The most heavily loaded pinion in our servo drives the output gear. Annual need is 10,000.

Heights are from its underside, z = 0. It turns on a hardened 2.00 mm axle between a 3.0 mm thrust face at z = −0.05 and a bush face at z = 6.80. The output gear has 43 teeth, module 0.4, 20°, shift −0.4, and lies from z = 0 to 4.3 at 11.0 mm centres; the ratio is 43:12.

A wheel 2.2 mm thick, from z = 4.55 to 6.75, brings in the drive and must turn with the pinion. Its hole can have any form up to 7 mm across.

At stall the pinion passes 0.73 N·m and pushes the output gear with 285 N. Top speed is 252 rpm. Lubrication is grease, for life.

Strength at the tooth root decides this piece. Twelve teeth at 285 N over a 4.3 mm face give about 285 / (4.3 × 0.4 × 0.33) = 500 MPa, so I use 420 stainless, hardened after hobbing. The +0.4 shift matches the output gear at standard centres and thickens the roots, which would otherwise be undercut.

The blank is turned from bar and reamed to 2.02 mm, for 0.02 mm of play on the axle. About 1.05 mm of metal remains between bore and root.

Total length is 6.75 mm, which leaves 0.05 mm of play at each end. The teeth run at full height for 4.55 mm. Above that they are turned down from 5.92 to 5.4 mm, and the wheel is pressed on against the shoulder. The shortened teeth key it, so no separate key or weld is needed.

The part in FreeCAD (millimetres):

```python
"""Third pinion."""

import math
import FreeCAD as App
import Part
from FreeCAD import Vector

STAGE_1 = (0.3, 10, 50)
STAGE_4 = (0.4, 12, 43)
PRESSURE_ANGLE, SHIFT, THINNING = 20, 0.4, 0.03  # pinions +SHIFT, wheels -SHIFT; thinning in modules
WHEEL_1_THINNING = 0.15  # for the wheel of STAGE_1 only; this pinion takes THINNING
WHEEL_3_T = 2.2
WHEEL_3_Z = 6.25
OUTPUT_Z = 1.7
STUB_LARGE_D = 5.4
STUB_EDGE = 0.15
PIN_D = 2
RUNNING_PLAY = 0.02
PINION_3_L = WHEEL_3_Z + WHEEL_3_T - OUTPUT_Z
PINION_BORE = PIN_D + RUNNING_PLAY


def polar(radius, degrees):
    return Vector(radius * math.cos(math.radians(degrees)), radius * math.sin(math.radians(degrees)), 0)


def tip_d(module, teeth, shift):
    return module * (teeth + 2 + 2 * shift)


def root_d(module, teeth, shift):
    return module * (teeth - 2.5 + 2 * shift)


def pinion_of(stage):
    return stage[0], stage[1], SHIFT


def wheel_of(stage):
    return stage[0], stage[2], -SHIFT


def thinning(gear):
    return WHEEL_1_THINNING if gear == wheel_of(STAGE_1) else THINNING


def half_tooth(gear, radius):
    """Half the angle that an involute tooth covers at this radius."""
    module, teeth, shift = gear
    alpha = math.radians(PRESSURE_ANGLE)
    there = math.acos(min(1, module * teeth / 2 * math.cos(alpha) / radius))
    at_pitch = (math.pi / 2 + 2 * shift * math.tan(alpha) - thinning(gear)) / teeth
    return math.degrees(at_pitch + math.tan(alpha) - alpha - math.tan(there) + there)


def form_r(gear):
    """The radius at which the root fillet ends and the involute begins."""
    module, teeth, shift = gear
    alpha, pitch_r = math.radians(PRESSURE_ANGLE), module * teeth / 2
    return math.hypot(pitch_r * math.cos(alpha), max(0, pitch_r * math.sin(alpha) - (1 - shift) * module / math.sin(alpha)))


def gear_outline(gear):
    """Spur teeth with fully rounded roots, the first on +X."""
    root, start, tip, pitch = root_d(*gear) / 2, form_r(gear), tip_d(*gear) / 2, 360 / gear[1]
    flank = [(r, half_tooth(gear, r)) for r in (start, (2 * start + tip) / 3, tip)]
    foot, land = flank[0][1], flank[-1][1]
    edges = []
    for turn in (k * pitch for k in range(gear[1])):
        rising = [polar(r, turn - a) for r, a in flank]
        falling = [polar(r, turn + a) for r, a in reversed(flank)]
        top = [polar(tip, turn + a) for a in (-land, 0, land)]
        gap = [polar(start, turn + foot), polar(root, turn + pitch / 2), polar(start, turn + pitch - foot)]
        for points in (rising, top, falling, gap):
            edges.append(Part.Arc(*points).toShape())
    return Part.Face(Part.Wire(edges))


def turned(*profile):
    """A half section through the Z axis, from (diameter, z) corners."""
    points = [Vector(d / 2, 0, z) for d, z in profile]
    return Part.Face(Part.makePolygon(points + points[:1]))


def stub_waste(stub_d, end, shoulder):
    """Half section of what is turned off a pinion's teeth where its wheel is pressed on, with a lead-in at the end."""
    lead_in = end + math.copysign(STUB_EDGE, shoulder - end)
    return turned((stub_d - 2 * STUB_EDGE, end), (stub_d, lead_in), (stub_d, shoulder), (2 * stub_d, shoulder), (2 * stub_d, end))


gear = gear_outline(pinion_of(STAGE_4)).extrude(Vector(0, 0, PINION_3_L))

# start the revolution half a pitch round, so that its seam lies in a tooth gap
waste = stub_waste(STUB_LARGE_D, PINION_3_L, PINION_3_L - WHEEL_3_T)
waste.rotate(Vector(0, 0, 0), Vector(0, 0, 1), 180 / STAGE_4[1])
gear = gear.cut(waste.revolve(Vector(0, 0, 0), Vector(0, 0, 1), 360))

gear = gear.cut(Part.makeCylinder(PINION_BORE / 2, PINION_3_L))

result = gear
Part.show(result)
```
